- A trough for an oval cable carrier, 80 × 40 mm, which rolls out along it and must not wander sideways. It also anchors the carrier's fixed end.
- Datum: the end of the beam on whose flat top it lies, and the beam's centreline.
- Beam top: 140 mm wide. M5 threads at 50.5, 352.5 and 654.5 mm from the end, 49 mm to each side.
- The next trough begins 705 mm from the end.
- Carrier's end flange: 98 wide, 44 high, standing 85 to 145 mm from the end, with two M4 screws 85 apart at 92 mm.
- A mast passes 72 mm from the centreline.
- Load: carrier and cables, a few kilograms, tugged at up to 15 m/s².
- Dry hall; 20 a year.

The trough has one section from end to end, so it is extruded in 6063-T6, sawn to 704.6 mm and then cut locally. At 132 mm wide it stays on the beam's top and 6 mm clear of the passing mast.

The floor is 76 mm wide and 9 mm thick. Sides at 45° rise to 25 mm and lead the rounded carrier back to the middle.

The end flange is wider than the floor, so the slopes are milled away over 78 × 99 mm there. Two M4 threads go through the 9 mm floor to hold it.

Six M5 screws sit in counterbores sunk into the slopes, 8 mm above the beam. Their heads end at 13 mm, below the slope's surface beside them, so the carrier can't catch on them. The outer corners are cut off by 9 mm.

The part in CadQuery (millimetres):

```python
"""Far tray. The origin is midway along it, on the beam's top and centreline; the beam's end, the brief's datum, is at x = +352.5."""

import cadquery as cq

CLEARANCE = {3: 3.4, 4: 4.5, 5: 5.5, 6: 6.6, 8: 9, 10: 11}
COUNTERBORE = {3: 6.5, 4: 8, 5: 10, 6: 11, 8: 15, 10: 18}
BASE_L = 1440
BEAM_L = 2115
END_T = 20
BEAM_Y = BASE_L - END_T - BEAM_L / 2
TRAY_W, TRAY_FLOOR_W, TRAY_FLOOR, TRAY_H, TRAY_FOOT, TRAY_FACET = 132, 76, 9, 25, 3, 9
X_TRAY_L, X_TRAY_PITCH, TRAY_SCREW_Y, TRAY_SCREW_SEAT = BEAM_L / 3, 302, 49, 8
END_FLANGE = (98, 44, 60)
END_EAR = 14
END_HOLES = (85, 32)
X_FIXED_END = 1335
FAR_TRAY_FLANGE_X = X_FIXED_END - (BEAM_Y + X_TRAY_L)
BOTH = (-1, 1)


def mirrored(half):
    """A symmetric outline from its half at positive x."""
    return half + [(-x, y) for x, y in reversed(half)]


def tray_section():
    side, peak = TRAY_W / 2, TRAY_FLOOR_W / 2 + TRAY_H - TRAY_FLOOR
    return mirrored([(side - TRAY_FOOT, 0), (side, TRAY_FOOT), (side, TRAY_H), (peak, TRAY_H), (TRAY_FLOOR_W / 2, TRAY_FLOOR)])


length = X_TRAY_L - 0.4

trough = cq.Workplane("YZ").polyline(tray_section()).close().extrude(length / 2, both=True)

# facets on the two top corners of the free end
for side in BOTH:
    inset = TRAY_FACET / 3
    middle = (length / 2 - inset, side * (TRAY_W / 2 - inset), TRAY_H - inset)
    corner = cq.Workplane(cq.Plane(origin=middle, normal=(1, side, 1))).rect(40, 40).extrude(20)
    trough = trough.cut(corner)

# seat for the end flange, and its screw holes
flange_seat = (
    cq.Workplane("XY", origin=(FAR_TRAY_FLANGE_X - END_FLANGE[2] / 2, 0, TRAY_FLOOR))
    .box(END_FLANGE[2] + 18, END_FLANGE[0] + 1, TRAY_H - TRAY_FLOOR, centered=(True, True, False))
    .edges("|Z")
    .fillet(8.5)
)
trough = (
    trough.cut(flange_seat)
    .copyWorkplane(cq.Workplane("XY", origin=(FAR_TRAY_FLANGE_X - END_EAR / 2, 0, TRAY_FLOOR)))
    .rarray(1, END_HOLES[0], 1, 2)
    .hole(4, TRAY_FLOOR)
)

# counterbored screws down to the beam
trough = (
    trough.copyWorkplane(cq.Workplane("XY", origin=(0, 0, TRAY_SCREW_SEAT + TRAY_H)))
    .rarray(X_TRAY_PITCH, 2 * TRAY_SCREW_Y, 3, 2)
    .cboreHole(CLEARANCE[5], COUNTERBORE[5], TRAY_H)
)

result = trough
```
